On top of a clean-room robot's vertical actuator stand a stepper motor, a brake and an encoder, one above the other, and this piece encloses them. Take the screw's axis as datum, with x to the front. The parts rise 71 mm above the lower seat, their top plug 74.5 mm, and cable leads need a little room above. The motor is 42 mm square with cut corners; its plug reaches x 29. Four M3 bolts run from top to bottom at x −20 and 27, 20 mm to each side, and clamp the case between two end pieces of 56 × 49.2 mm, x −23.5 to 32.5. These enter the case by 2 and 1.5 mm and fill x −21.8 to 30.3 and 21.8 mm to each side. The upper one is hollowed over the plugs for the leads, 29 mm wide and up to 3 mm above the case. A plate stands behind at x −30.5. The robot needs one, so 500 a year.

The case is the same from bottom to top, so it is a sawn length of 6063 extrusion with no machining after the saw. It is anodised whole, having no threads.

Its length of 77 mm leaves 6 mm over the 71 mm stack, of which the top plug takes 3.5 mm. With the hollow in the upper end piece, the leads have 5.5 mm over that plug. The room inside is 52.5 × 44 mm and fits the end pieces with 0.2 mm of play, so they locate it. It sits off-centre toward the front, where the motor's plug needs the space.

The long bolts pass inside, in the corners that the motor leaves free, and clear the back wall by 0.5 mm. The walls therefore need no screw bosses: 1.5 mm at the back, 2 mm in front and up to 2.6 mm at the sides. The sides are slightly crowned, with a band of five fine grooves 0.3 mm deep.

CAD program (FreeCAD, mm):

```python
"""Motor case."""

import FreeCAD as App
import Part
from FreeCAD import Vector

RIB_X = (-13, -11, -9, -7, -5)
CASE_X = (-23.5, 32.5)
CASE_HALF = 24.6
CASE_L = 77
CASE_ROOM = (-22, 30.5, 22)  # back, front, half width


def about(middle, size):
    return (middle - size / 2, middle + size / 2)


def rectangle(x, y, r=0):
    return [(x[0], y[0], r), (x[1], y[0], r), (x[1], y[1], r), (x[0], y[1], r)]


def prism(corners, height):
    """A prism through corners (x, y) or (x, y, radius)."""
    points = [Vector(c[0], c[1], 0) for c in corners]
    solid = Part.Face(Part.makePolygon(points + points[:1])).extrude(Vector(0, 0, height))
    for x, y, *r in corners:
        if r and r[0]:
            middle = Vector(x, y, height / 2)
            edges = [e for e in solid.Edges if e.CenterOfMass.distanceToPoint(middle) < 1e-4]
            solid = solid.makeFillet(r[0], edges)
    return solid


def crowned(x, half, ribs=False):
    """The outline of the case: the sides are crowned and, with ribs=True, have a band of fine grooves."""
    grooves = [p for rib in RIB_X for p in ((rib - 0.5, half), (rib, half - 0.3), (rib + 0.5, half))] if ribs else []
    side = [(x[0], half - 1, 1), (RIB_X[0] - 1.5, half), *grooves, (RIB_X[-1] + 1.5, half), (x[1], half - 1.2, 1)]
    return [(a, -b, *r) for a, b, *r in side] + side[::-1]


CASE_INSIDE = rectangle(CASE_ROOM[:2], about(0, 2 * CASE_ROOM[2]), 1.5)
CASE_RIBBED = crowned(CASE_X, CASE_HALF, ribs=True)

case = prism(CASE_RIBBED, CASE_L).cut(prism(CASE_INSIDE, CASE_L))

result = case
Part.show(result)
```
